This link closes the end joint of a prosthetic thumb and also carries the thumb's large back cover. With the thumb's base joint as origin, x along the thumb and z toward the palm side, it turns on 2 mm pins at (−8.8, −24.2) and (34.9, −6.6) mm, each held between cheeks 9.4 mm apart. The servo can put 0.18 N·m on the crank at the first pin. The cover needs a flat at z = −27.4 mm round x = 10, with thread for a 2 mm screw that enters 5.6 mm there, and room for a key 4.5 × 5 × 0.8 mm. Between that flat and the second pin the link should follow the cover's back as far as x = 31. Ten are made a year.

The straight line between the pins lies at about z = −16.6 where the cover wants its seat, nearly 11 mm too far in. So the link runs level along the back, under the cover, and turns in to the second pin through two bends, at (31, −24.4) and (40, −13).

The bends cost bending stress, but the force is small. The pin line passes 19.2 mm from the base joint: 180 / 19.2 = 9.4 N. The first bend stands 15 mm off that line, so it sees 141 N·mm. On a section 9 mm wide and 6 mm deep that is under 3 MPa.

The seat is a 14 mm long flat with a 1 mm deep pocket for the key and a 1.6 mm pilot hole. The 9 mm width leaves 0.2 mm at each cheek.

It is filament printed in ABS on its side. The whole bent shape then lies along the layers, and both 2.1 mm pivot holes stand upright for drilling.

CAD program (CadQuery, mm):

```python
"""Thumb link."""

import math
import cadquery as cq

RUN = 2.1
PILOT = 1.6
LEAD_IN = 0.3
PLAY = 0.2  # between printed faces that slide
BOSS_D = 7
SLOT = 2.5  # shapes nothing in this part
INNER = (SLOT, 4.5)  # the second is this link's half width
EYE = 2.8


def polar(radius, degrees, centre=(0, 0)):
    return (centre[0] + radius * math.cos(math.radians(degrees)), centre[1] + radius * math.sin(math.radians(degrees)))


BACK_KEY = (9, 5, 0.8)  # twice the length, then the width and height of the key that locates a back shell
THUMB_JOINT = (39.5, 0)
THUMB_CRANK_ANGLE, THUMB_CRANK_R = -110, 25.8
THUMB_CRANK_PIN = polar(THUMB_CRANK_R, THUMB_CRANK_ANGLE)
THUMB_LUG_PIN, THUMB_LUG_EYE = polar(8, -125, THUMB_JOINT), 2.5  # a quarter of the crank's torque reaches the tip, so a pinch holds it on its stop
THUMB_LINK_BENDS = [(31, -24.4, 3), (40, -13, 3.2)]
THUMB_LINK_SEAT, THUMB_LINK_SCREW = -27.4, (10, -29.8)


def bar(a, b):
    """A bar stretched round two circles (x, z, radius), as wide as the link."""
    along = math.degrees(math.atan2(b[1] - a[1], b[0] - a[0]))
    spread = math.degrees(math.acos((a[2] - b[2]) / math.dist(a[:2], b[:2])))
    return (
        cq.Workplane("XZ")
        .moveTo(*polar(a[2], along - spread, a))
        .lineTo(*polar(b[2], along - spread, b))
        .threePointArc(polar(b[2], along, b), polar(b[2], along + spread, b))
        .lineTo(*polar(a[2], along + spread, a))
        .threePointArc(polar(a[2], along + 180, a), polar(a[2], along - spread, a))
        .close()
        .extrude(INNER[1], both=True)
    )


x, spine = THUMB_LINK_SCREW[0], [(*THUMB_CRANK_PIN, EYE), *THUMB_LINK_BENDS, (*THUMB_LUG_PIN, THUMB_LUG_EYE)]

# The screw's boss, and the bars of the link
part = cq.Workplane("XY", origin=(x, 0, THUMB_LINK_SEAT)).box(2 * BOSS_D, 2 * INNER[1], 8, centered=(True, True, False))
for a, b in zip(spine, spine[1:]):
    part = part.union(bar(a, b))

# The pocket for the key on a back shell's boss
length, width, height = BACK_KEY
part = part.cut(
    cq.Workplane("XY", origin=(x, 0, THUMB_LINK_SEAT - 0.5))
    .rect(length / 2 + 2 * PLAY, width + 2 * PLAY)
    .extrude(0.5 + height + PLAY)
)

# The pilot hole for a screw 8 long that enters from the back
part = part.cut(
    cq.Workplane("XY", origin=(x, 0, THUMB_LINK_SCREW[1]))
    .circle(PILOT / 2)
    .extrude(8 + 0.6)
)

# The pin holes, with a lead-in at both mouths
part = part.cut(
    cq.Workplane("XZ")
    .pushPoints([THUMB_CRANK_PIN, THUMB_LUG_PIN])
    .circle(RUN / 2)
    .extrude(INNER[1] + 1, both=True)
)
part = part.edges("%CIRCLE").filter(lambda e: abs(e.radius() - RUN / 2) < 1e-6).chamfer(LEAD_IN)

result = part
```
